The rear of a servo motor needs an end piece that supports the shaft's floating bearing and carries the encoder and its cover. Measured from the joint with the housing (z = 0, rearward positive), it enters a 120.5 mm bore and is screwed to M6 threads at (34, 56.7) and every 90° on; a 20 × 47 × 14 bearing lies from z = −8 to 6 and must slide endways, pushed by a wave washer 2.2 mm high behind it with 90 N, while the 16 mm shaft neck passes through to the rear. At z = 20 the encoder's spring wing takes two M3 screws at (±23, 0), and the cover has a 91 mm bore 5.2 mm deep, a 0.8 mm gasket gap at z = 14 and M4 screws at (27.5, 45) and every 90° on; winding leads reach z = −6 between radii of 42 and 52 mm, a straight key must pass at (±51.3, ±51.3), the bearing presses 310 N sideways, and we build 10,000 motors a year.

Hub, spigots, pads and bosses in one piece point to a die casting. It is A380, turned on both sides so that bearing and spigots run true, then drilled, tapped and painted, with the bearing seat, both spigots, the joint face and the threads masked, since a coat of paint is thicker than the play in these fits.

The bearing seat is 47.02 mm, 0.02 mm loose, so the washer can push the ring as the shaft grows. The washer rests on a floor at z = 8.2. A 20 mm hole clears the shaft neck.

A web 3.5 to 4 mm thick and eight ribs carry the 310 N from hub to rim. The ribs and M4 bosses stop at z = 0, which leaves 6 mm to the winding leads.

The cover's spigot is 90.92 mm across and 6 mm long; its end is also the metal stop that sets the gasket gap. The two encoder pads are faced level with it. The outline is a cross with cut corners, 8 mm clear of the key's axis. Cored holes lighten the arms.

The part in build123d (millimetres):

```python
"""Rear shield."""

import math
from build123d import *

FRAME = 130
HALF = FRAME / 2
FLANGE_T = 14
HOUSING_L = 167
SHIELD_T = 14
SHIELD_X = FLANGE_T + HOUSING_L
STOCK = 0.5  # left on castings where they are machined
DRAFT, CORE_DRAFT, RIB_DRAFT = 1.5, 4, 5
LEAD_IN = 0.5
SPIGOT_PLAY = 0.08
REGISTER_PLAY = 0.02  # of flange and shield in the housing, which centre the rotor
TAP_DRILL = {3: 2.5, 4: 3.3, 6: 5.0}
CLEARANCE = {3: 3.4, 4: 4.5, 6: 6.6}
DRILL_POINT = 140
TIE_AT = (34, 56.7)
TIE_M = 6
TIE_CBORE_D, TIE_CBORE_DEPTH = 11, 6.5
REAR_BEARING, REAR_BEARING_X = (20, 47, 14), 173  # 6204 2RS C3
WAVE_HIGH = 2.2
SPIGOT_L = 4
INNER_RIB_W, INNER_RIBS = 3, 8
ARM = 42  # half the width of an arm of the cross
REAR_SEAT_D = 120.5
RELIEF_CORNER = 49  # where the flat of a corner relief meets an arm
SHIELD_WEB, SHIELD_POCKET_D = 3.5, 116
SHIELD_HUB_D, SHIELD_HUB_END, SHIELD_RELIEF_D, SHIELD_HOLE = 56, -10, 39, 20
REAR_SLIDE_PLAY = 0.02
COVER_SEAT_D, COVER_SPIGOT_L, COVER_SPIGOT_BORE = 91, 6, 85
ARM_CORE_AT, ARM_CORE_L, ARM_CORE_W = (21.8, 60), 9.5, 4.5
WING_PCD, WING_PAD_D, WING_THREAD, WING_DRILLED = 46, 8, 6, 7.5
COVER_BOSS_D, COVER_BOSS_END, COVER_THREAD, COVER_DRILLED = 8, 0, 10.5, 12
COVER_SCREW_AT = (27.5, 45)


def tan(degrees):
    return math.tan(math.radians(degrees))


def turn(point, degrees):
    c, s = math.cos(math.radians(degrees)), math.sin(math.radians(degrees))
    return (point[0] * c - point[1] * s, point[0] * s + point[1] * c)


def pinwheel(point):
    return [turn(point, 90 * k) for k in range(4)]


def circle_of(count, diameter, start=0):
    return [turn((diameter / 2, 0), start + 360 * k / count) for k in range(count)]


def outline(points, plane=Plane.XY):
    """A face through (u, v) corners; a third number rounds that corner."""
    with BuildSketch(plane) as face:
        with BuildLine():
            Polyline(*[p[:2] for p in points], close=True)
        make_face()
        for p in points:
            if len(p) > 2:
                fillet(face.vertices().sort_by_distance((*p[:2], 0))[0], p[2])
    return face.sketch


def half_section(points):
    """The (radius, z) section of a round feature."""
    return outline(points, Plane.XZ)


def tapped_hole(size, thread, drilled):
    """A blind tapped hole down from z = 0, with its countersink and drill point."""
    r, core = size / 2, TAP_DRILL[size] / 2
    with BuildPart() as hole:
        revolve(half_section([(0, 0), (r + 0.3, 0), (r, -0.3), (r, -thread), (core, -thread), (core, -drilled), (0, -drilled - core / tan(DRILL_POINT / 2))]), Axis.Z)
    return hole.part


def core_pin(diameter, length, draft=CORE_DRAFT):
    """A tapered pin of a die, down from z = 0."""
    r = diameter / 2
    with BuildPart() as pin:
        revolve(half_section([(0, 0), (r, 0), (r - length * tan(draft), -length, min(0.8, r / 3)), (0, -length)]), Axis.Z)
    return pin.part


def radial_rib(r0, r1, width, root, top):
    """A drafted rib along x with rounded edges; width is that of its top."""
    way, flare = math.copysign(1, top - root), abs(top - root) * tan(RIB_DRAFT)
    w, foot = width / 2, width / 2 + flare
    side = [(foot + 1.2, root - way), (foot + 1.2, root - way / 20), (foot, root - way / 20, 1), (w, top, 0.8)]
    with BuildPart() as rib:
        extrude(outline(side + [(-p[0], *p[1:]) for p in reversed(side)], Plane.YZ.offset(r0)), r1 - r0, dir=(1, 0, 0))
    return rib.part


TIES = pinwheel(TIE_AT)
LIGHTENERS = pinwheel((-TIE_AT[0], TIE_AT[1]))
COVER_SCREWS = pinwheel(COVER_SCREW_AT)
WING_SCREWS = circle_of(2, WING_PCD)
WAVE_SEAT = REAR_BEARING_X + REAR_BEARING[2] + WAVE_HIGH - SHIELD_X


def shield_casting():
    """As it leaves the die; z = 0 is the joint with the housing."""
    back, floor = SHIELD_T + STOCK, SHIELD_T - SHIELD_WEB
    spigot_r, spigot_end, hub_end = REAR_SEAT_D / 2 + STOCK, -SPIGOT_L - STOCK, SHIELD_HUB_END - STOCK
    ring_end, seat_r = SHIELD_T + COVER_SPIGOT_L + STOCK, REAR_BEARING[1] / 2 - 0.2
    quarter = [(HALF, -ARM, 2), (HALF, ARM, 2), (RELIEF_CORNER, ARM, 4), (ARM, RELIEF_CORNER, 4)]
    cross = [(*turn(p, 90 * k), p[2]) for k in range(4) for p in quarter]
    with BuildPart() as casting:
        extrude(outline(cross, Plane.XY.offset(-STOCK)), back + STOCK, taper=DRAFT)
        # spigot, pocket and bearing hub
        revolve(half_section([(0, 0), (0, spigot_end), (spigot_r - 0.25, spigot_end), (spigot_r, 0)]), Axis.Z)
        revolve(half_section([(SHIELD_HUB_D / 2 + 0.3, spigot_end), (SHIELD_POCKET_D / 2, spigot_end), (SHIELD_POCKET_D / 2 - 0.7, floor, 1.5), (SHIELD_HUB_D / 2 + 1, floor, 1.5)]), Axis.Z, mode=Mode.SUBTRACT)
        revolve(half_section([(0, spigot_end), (0, hub_end), (SHIELD_HUB_D / 2, hub_end), (SHIELD_HUB_D / 2 + 0.3, spigot_end)]), Axis.Z)
        with PolarLocations(0, INNER_RIBS):
            add(radial_rib(SHIELD_HUB_D / 2 - 1, SHIELD_POCKET_D / 2 + 1, INNER_RIB_W, floor, 0))
        with BuildSketch(Plane.XY.offset(floor + 1)):
            for p in COVER_SCREWS:
                SlotCenterPoint(Vector(p) * 1.03, p, COVER_BOSS_D + 1.2)
        extrude(amount=COVER_BOSS_END - floor - 1, taper=3)
        # spigot for the cover, and two pads for the encoder's wing
        revolve(half_section([(COVER_SPIGOT_BORE / 2 - 2, SHIELD_T), (COVER_SEAT_D / 2 + 0.65, SHIELD_T), (COVER_SEAT_D / 2 + 0.3, ring_end), (COVER_SPIGOT_BORE / 2, ring_end),
                              (COVER_SPIGOT_BORE / 2 - 0.5, back, 1), (COVER_SPIGOT_BORE / 2 - 2, back)]), Axis.Z)
        with Locations(*[(*p, SHIELD_T) for p in WING_SCREWS]):
            Cone(WING_PAD_D / 2 + 0.5, WING_PAD_D / 2, ring_end - SHIELD_T, align=(Align.CENTER, Align.CENTER, Align.MIN))
        # cored bearing seat and shaft hole
        revolve(half_section([(0, hub_end), (seat_r, hub_end), (seat_r - 0.7, WAVE_SEAT - STOCK), (SHIELD_RELIEF_D / 2, WAVE_SEAT - STOCK), (SHIELD_RELIEF_D / 2 - 0.4, floor + STOCK, 1),
                              (SHIELD_HOLE / 2 + 0.4, floor + STOCK), (SHIELD_HOLE / 2, back), (0, back)]), Axis.Z, mode=Mode.SUBTRACT)
        # cored holes keep the arms light
        with Locations(*[(*p, back) for p in TIES]):
            add(core_pin(TIE_CBORE_D - 0.6, TIE_CBORE_DEPTH), mode=Mode.SUBTRACT)
        with Locations(*[Location((*p, -STOCK), (180, 0, 0)) for p in TIES]):
            add(core_pin(CLEARANCE[TIE_M] - 0.6, SHIELD_T - TIE_CBORE_DEPTH - 0.5), mode=Mode.SUBTRACT)
        with Locations(*[(*p, back) for p in LIGHTENERS]):
            add(core_pin(TIE_CBORE_D - 1, SHIELD_T - 3, 3), mode=Mode.SUBTRACT)
        with Locations(*[(*p, back) for p in COVER_SCREWS]):
            add(core_pin(TAP_DRILL[4] - 0.3, 9, 3), mode=Mode.SUBTRACT)
        with BuildSketch(Plane.XY.offset(back)):
            with PolarLocations(0, 4):
                with Locations(ARM_CORE_AT, (-ARM_CORE_AT[0], ARM_CORE_AT[1])):
                    SlotOverall(ARM_CORE_L, ARM_CORE_W)
        extrude(amount=3 - SHIELD_T, taper=3, mode=Mode.SUBTRACT)
    return casting.part


spigot_r, ring_r, c = (REAR_SEAT_D - REGISTER_PLAY) / 2, (COVER_SEAT_D - SPIGOT_PLAY) / 2, LEAD_IN
seat_r, ring_end = (REAR_BEARING[1] + REAR_SLIDE_PLAY) / 2, SHIELD_T + COVER_SPIGOT_L
with BuildPart() as shield:
    add(shield_casting())
    # joint face and spigot
    revolve(half_section([(FRAME, 0), (spigot_r, 0), (spigot_r, c - SPIGOT_L), (spigot_r - c, -SPIGOT_L), (SHIELD_POCKET_D / 2 - 1, -SPIGOT_L),
                          (SHIELD_POCKET_D / 2 - 1, -SPIGOT_L - 1), (FRAME, -SPIGOT_L - 1)]), Axis.Z, mode=Mode.SUBTRACT)
    # bearing seat and the end of the hub
    revolve(half_section([(0, WAVE_SEAT), (seat_r, WAVE_SEAT), (seat_r, SHIELD_HUB_END + 0.8), (seat_r + 0.8, SHIELD_HUB_END), (SHIELD_HUB_D, SHIELD_HUB_END),
                          (SHIELD_HUB_D, SHIELD_HUB_END - 1), (0, SHIELD_HUB_END - 1)]), Axis.Z, mode=Mode.SUBTRACT)
    # rear face, the cover's spigot, and the tops of the pads
    revolve(half_section([(FRAME, SHIELD_T), (ring_r, SHIELD_T), (ring_r, ring_end - c), (ring_r - c, ring_end), (0, ring_end), (0, ring_end + 1), (FRAME, ring_end + 1)]), Axis.Z, mode=Mode.SUBTRACT)
    with Locations(*[(*p, SHIELD_T) for p in TIES]):
        CounterBoreHole(CLEARANCE[TIE_M] / 2, TIE_CBORE_D / 2, TIE_CBORE_DEPTH, SHIELD_T)
    with Locations(*[(*p, SHIELD_T) for p in COVER_SCREWS]):
        add(tapped_hole(4, COVER_THREAD, COVER_DRILLED), mode=Mode.SUBTRACT)
    with Locations(*[(*p, ring_end) for p in WING_SCREWS]):
        add(tapped_hole(3, WING_THREAD, WING_DRILLED), mode=Mode.SUBTRACT)

result = shield.part
```
